A prosthetic shin's 34 mm aluminium tube sits in a slit aluminium sleeve, 38 mm outside and 24 mm high, and this part squeezes the sleeve until the tube can't turn under a 30 N·m twist. The sleeve's 2 mm slit runs 18 mm up from its lower end and faces straight back; there the leg's cover leaves room out to 31 mm from the tube's axis, and it narrows from 17 mm to about 10 mm on each side of the middle. The fitter has to loosen and tighten it with a hex key from the inner side of the leg, the tube's 2 mm wall must not be dented, and 1,000 are needed a year.

I use a split ring over the sleeve's full 24 mm, so the pressure on the thin tube is spread. Two M5 screws close it. At 7 N·m each pulls about 7 / (0.2 x 0.005) = 7 kN. That is 7,000 / 14.2 = 493 MPa in the thread, so they must be of class 12.9, with a zinc-flake coat against rust: stainless A2-70 yields at 450 MPa. Together they put 14 kN on a band 2.5 x 24 mm, or 233 MPa, which 7075-T6 bears. I estimate the grip at 113 N·m, to be tested. The sleeve's top 6 mm has no slit and may hardly grip; the lower 18 mm alone would still give about 113 x 18 / 24 = 85 N·m.

Square lugs would fold toward each other under that pull. Here the lugs' flanks leave the ring on its tangents, and the screws sit close in, 23.5 mm from the axis, so they pull on the band. The lugs end at 30.5 mm and 9 mm to each side, inside the cover's taper.

The heads sink into 9 mm counterbores on the inner side, and the far lug is threaded, so there are no nuts to hold. Outline, bore, screw holes and slit are milled, and the clamp is anodised.

The part in FreeCAD (millimetres):

```python
"""Tube clamp."""

import math
import FreeCAD as App
import Part
from FreeCAD import Vector

SEAT_SLEEVE_D = 38
SLIT_W = 2
CLAMP_D, CLAMP_H, CLAMP_SCREW_X, CLAMP_SCREW_ZS, CLAMP_SPOT_D, CLAMP_SPOT_Y, CLAMP_LUG_X, CLAMP_LUG_W = 43, 24, 23.5, (6.5, 17.5), 9, 7, 30.5, 18
CLEARANCE = {1.6: 1.8, 3: 3.4, 4: 4.5, 5: 5.5, 6: 6.6, 8: 9, 10: 11}
CLEAR_ABOVE = 1.5


def polar(r, degrees):
    return r * math.cos(math.radians(degrees)), r * math.sin(math.radians(degrees))


def drill(piece, at, along, *stages, sink=0):
    """Cuts a hole into the piece: stages of (diameter, depth), and a 90 degree countersink of that diameter."""
    start = at - along * CLEAR_ABOVE
    for d, end in stages:
        piece = piece.cut(Part.makeCylinder(d / 2, end + CLEAR_ABOVE, start, along))
    if sink:
        radius = sink / 2 + CLEAR_ABOVE
        piece = piece.cut(Part.makeCone(radius, 0, radius, start, along))
    return piece


DOWN = Vector(0, 0, -1)
OUTWARD = Vector(0, -1, 0)


def clamp_outline():
    """The lugs' flanks leave the ring on its tangents, so the screws pull on the band and don't fold the lugs."""
    radius, half = CLAMP_D / 2, CLAMP_LUG_W / 2
    x, y = polar(radius, math.degrees(math.atan2(half, CLAMP_LUG_X) + math.acos(radius / math.hypot(CLAMP_LUG_X, half))))
    lugs = Part.makePolygon([Vector(x, -y), Vector(CLAMP_LUG_X, -half), Vector(CLAMP_LUG_X, half), Vector(x, y)])
    ring = Part.Arc(Vector(x, y), Vector(-radius, 0), Vector(x, -y)).toShape()
    return Part.Face(Part.Wire(lugs.Edges + [ring]))


clamp = clamp_outline().extrude(Vector(0, 0, CLAMP_H))
corners = [e for e in clamp.Edges
           if abs(e.CenterOfMass.x - CLAMP_LUG_X) < 0.01 and abs(e.CenterOfMass.z - CLAMP_H / 2) < 0.01]
clamp = clamp.makeFillet(1, corners)
clamp = drill(clamp, Vector(0, 0, CLAMP_H), DOWN, (SEAT_SLEEVE_D, CLAMP_H), sink=SEAT_SLEEVE_D + 0.8)
clamp = clamp.cut(Part.makeBox(CLAMP_D, SLIT_W, CLAMP_H, Vector(0, -SLIT_W / 2, 0)))
for z in CLAMP_SCREW_ZS:
    clamp = drill(clamp, Vector(CLAMP_SCREW_X, CLAMP_D / 2, z), OUTWARD, (CLAMP_SPOT_D, CLAMP_D / 2 - CLAMP_SPOT_Y), (CLEARANCE[5], CLAMP_D / 2), (5, CLAMP_D))

result = clamp.removeSplitter()
Part.show(result)
```
